On the back of a hand wire stripper, a strong torsion spring sits round a boss 17.2 mm in diameter. The boss is too short for the whole coil. We need a part that carries the last turns and keeps the coil from sliding off.

Take the pivot's end face as datum. The boss ends 0.2 mm before it and must stay free to turn. The coil, of 2.8 mm wire on a 22 mm mean diameter, reaches 5.55 mm beyond it. As the tool opens, the coil tightens to 18.6 mm inside. The pivot has a central M3 thread for a pan-head screw, 5.6 mm across and 2.4 mm high, with a 0.4 mm washer; neither should stand out where a hand can catch it. 50,000 a year.

A drawn cup does both jobs in one sheet part. Its wall is 17.2 mm outside, so it continues the boss and stays clear of the coil at its tightest. Its floor is clamped against the pivot's end, which leaves the 0.2 mm to the boss open.

The flange is 24 mm across and covers most of the wire's width. Its inner face lies 5.7 mm from the pivot's end, 0.15 mm beyond the coil. The cup is also 5.7 mm deep inside, so screw head and washer sit 2.9 mm below the rim.

The cover only guides the coil, so soft drawing steel DC01, 0.8 mm thick, is enough. It is blanked, drawn twice and only then pierced 3.2 mm, so that the draws cannot stretch the hole. The inside bend radii are 1.6 mm, two thicknesses, to keep the sheet from tearing.

The part in CadQuery (millimetres):

```python
"""Spring cover. z = 0 is the flange's outer face; z points toward the pivot, whose end face lies at z = 6.5."""

import cadquery as cq

ARBOR_R = 8.6
M3_CLEAR = 3.2
COVER_D, COVER_T, COVER_DEPTH, COVER_BEND = 24, 0.8, 5.7, 1.6  # a cup that carries on the arbor, with a flange that keeps the coil on

wide = COVER_BEND + COVER_T

result = (
    cq.Workplane("XZ")
    # The cover's hollow face, from the middle outward
    .moveTo(M3_CLEAR / 2, COVER_DEPTH)
    .lineTo(ARBOR_R - wide, COVER_DEPTH)
    .tangentArcPoint((COVER_BEND, -COVER_BEND))
    .lineTo(ARBOR_R - COVER_T, wide)
    .tangentArcPoint((wide, -wide))
    .lineTo(COVER_D / 2, 0)
    # The face toward the coil, back to the middle
    .lineTo(COVER_D / 2, COVER_T)
    .lineTo(ARBOR_R + COVER_BEND, COVER_T)
    .tangentArcPoint((-COVER_BEND, COVER_BEND))
    .lineTo(ARBOR_R, COVER_DEPTH + COVER_T - wide)
    .tangentArcPoint((-wide, wide))
    .lineTo(M3_CLEAR / 2, COVER_DEPTH + COVER_T)
    .close()
    .revolve(360, (0, 0, 0), (0, 1, 0))
)
```
